Fixed guide in which a mower's blade motor slides up and down.
- Datum: spindle axis, underside of the sleeve's flange.
- Motor cup: 67.5 diameter at its foot, widening 0.55° a side; it travels 41. Its top is 25.5 up at the lowest position. Two opposite lugs, 4 wide at 180° and 5 wide at 0°, reach 42.5 radius; their lowest point is then 9.5 up, and they must stop there.
- A height drum of 76.8 bore, with a 104 flange, turns round the sleeve 3 above the datum.
- Below, it clamps a bellows' 2 mm flange onto the tub's collar, 1.7 down.
- Five bosses for 3.5 screws, tops 1 up, on 62 radius at −90, −15, 50, 130 and 195°.
- The blade guard rises to 27.5 below; a crank sweeps 67.5 above, with the motor's leads under it.
- Load: the deck's weight of 10 N, and pushes at 109 radius.
- 20,000 a year.

Sliding without jamming is the whole task, so the sleeve is acetal, injection moulded, and as long as its neighbours allow: 83 mm, from 25.5 below the flange to 57.5 above. At the lowest position it holds the cup over 51 mm. A push at the rim then binds at a friction of 51 / (2 × 109) = 0.23, so the sleeve must stay greased.

The bore has the cup's own 0.55° taper, which is also the mould's draft. The play is about 0.24 mm a side at the bottom of the travel and 0.6 at the top.

Two slots guide the lugs. They differ in width, so the cup goes fully down one way only. As the slots widen upward, a cup turned round sticks only about 20 mm above its lowest position; it must be put in with the drum at its lowest setting, where this shows. The slots' closed ends, 9.5 up, are the lower stop. The drum turns on the outside of the tube and rests on the 3 mm flange, which also presses the bellows down. Five ears, 4 mm thick, take the screws.

CAD program (CadQuery, mm):

```python
"""Guide sleeve. It guides the cup, carries the cam (the height drum), and clamps the bellows onto the tub's collar.

The origin lies on the spindle axis, at the floor under the mower: the brief's datum, the flange's underside, is at z = 112.5. +x is the mower's left, and angles count from it.
"""

import math
import cadquery as cq


def tan(degrees):
    return math.tan(math.radians(degrees))


DRAFT = 1.0
THIN_FILLET = 1.2
SIDES = (-1, 1)  # right, left
CLEAR = {2.9: 3.2, 3.5: 3.9, 4.2: 4.6, 3: 3.4, 4: 4.5}
BOSS = {2.9: 6.0, 3.5: 7.0, 4.2: 8.5}
CUT_Z = 40
CUT_RANGE = 20
LUG_Z = 102
LUG_WIDTHS = (4, 5)
SLIDE_DRAFT = 0.55
SLEEVE_BORE, SLEEVE_WALL, SLEEVE_D, SLEEVE_LOW, SLEEVE_TOP, SLEEVE_FLANGE_T = 68.8, 2.5, 76.2, 87, 170, 3
DOME_Z = 112.5
SLEEVE_SCREW_R = 62
SLEEVE_SCREW_ANGLES = (-90, -15, 50, 130, 195)
SLEEVE_EAR_T = 4
CAM_Z = DOME_Z + SLEEVE_FLANGE_T
CAM_FLANGE_R = 52


def peg(d, root, tip, x=0, y=0, draft=DRAFT):
    """A round boss or core pin, d across at its tip."""
    h = abs(tip - root)
    cone = cq.Solid.makeCone(d / 2 + h * tan(draft), d / 2, h, cq.Vector(x, y, root), cq.Vector(0, 0, tip - root))
    return cq.Workplane(obj=cone)


def ear_outline(z, inset=0):
    """The closed wire round a screw ear on +x, moved inward by inset."""
    x0, x1, w, r = rim + 1 + inset, SLEEVE_SCREW_R + 6 - inset, 6 - inset, 5 - inset
    return (
        cq.Workplane("XY", origin=(0, 0, z))
        .moveTo(x0, -w)
        .lineTo(x1 - r, -w)
        .tangentArcPoint((x1, r - w), relative=False)
        .lineTo(x1, w - r)
        .tangentArcPoint((x1 - r, w), relative=False)
        .lineTo(x0, w)
        .close()
        .val()
    )


rim, ear = CAM_FLANGE_R + 1.5, DOME_Z + SLEEVE_EAR_T

# tube and flange
low_r, top_r = SLEEVE_BORE / 2 + SLEEVE_WALL, (SLEEVE_D - 1.1) / 2
sleeve = (
    cq.Workplane("XZ")
    .polyline([
        (0, SLEEVE_LOW),
        (low_r, SLEEVE_LOW),
        (low_r + (DOME_Z - SLEEVE_LOW) * tan(SLIDE_DRAFT), DOME_Z),
        (rim + 3, DOME_Z),
        (rim + 2.8, CAM_Z + 4),
        (rim + 0.1, CAM_Z + 4),
        (rim, CAM_Z),
        (top_r + (SLEEVE_TOP - CAM_Z) * tan(SLIDE_DRAFT), CAM_Z),
        (top_r, SLEEVE_TOP),
        (0, SLEEVE_TOP),
    ])
    .close()
    .revolve(360, (0, 0, 0), (0, 1, 0))
)

# inside corners on both faces of the flange
sleeve = sleeve.edges(
    cq.selectors.BoxSelector(
        (-rim - 0.5, -rim - 0.5, DOME_Z - 0.5), (rim + 0.5, rim + 0.5, CAM_Z + 0.5), boundingbox=True
    )
).fillet(THIN_FILLET)

# screw ears
screw_ear = (
    cq.Workplane(obj=cq.Solid.makeLoft([ear_outline(DOME_Z), ear_outline(ear, SLEEVE_EAR_T * tan(DRAFT))], True))
    .cut(
        cq.Workplane("XY", origin=(SLEEVE_SCREW_R, 0, DOME_Z))
        .circle(CLEAR[3.5] / 2)
        .extrude(SLEEVE_EAR_T)
    )
    .cut(peg(BOSS[3.5] + 0.3, DOME_Z - 0.1, ear - SLEEVE_FLANGE_T, SLEEVE_SCREW_R, 0, 15))
)
for a in SLEEVE_SCREW_ANGLES:
    sleeve = sleeve.union(screw_ear.rotate((0, 0, 0), (0, 0, 1), a))

# bore, with its lead-in
sleeve = sleeve.cut(peg(SLEEVE_BORE, SLEEVE_TOP, SLEEVE_LOW, draft=SLIDE_DRAFT))
sleeve = sleeve.cut(peg(SLEEVE_BORE, SLEEVE_TOP, SLEEVE_TOP - 2.5, draft=30))

# slots for the cup's lugs
for s, width in zip(SIDES, LUG_WIDTHS):
    slot, foot = width / 2 + 0.3, CUT_Z - CUT_RANGE + LUG_Z
    sleeve = sleeve.cut(
        cq.Workplane("YZ")
        .polyline([
            (-slot, foot),
            (slot, foot),
            (slot + 0.45, SLEEVE_TOP - 1),
            (slot + 0.6, SLEEVE_TOP),
            (-slot - 0.6, SLEEVE_TOP),
            (-slot - 0.45, SLEEVE_TOP - 1),
        ])
        .close()
        .extrude(s * 42)
    )

result = sleeve
```
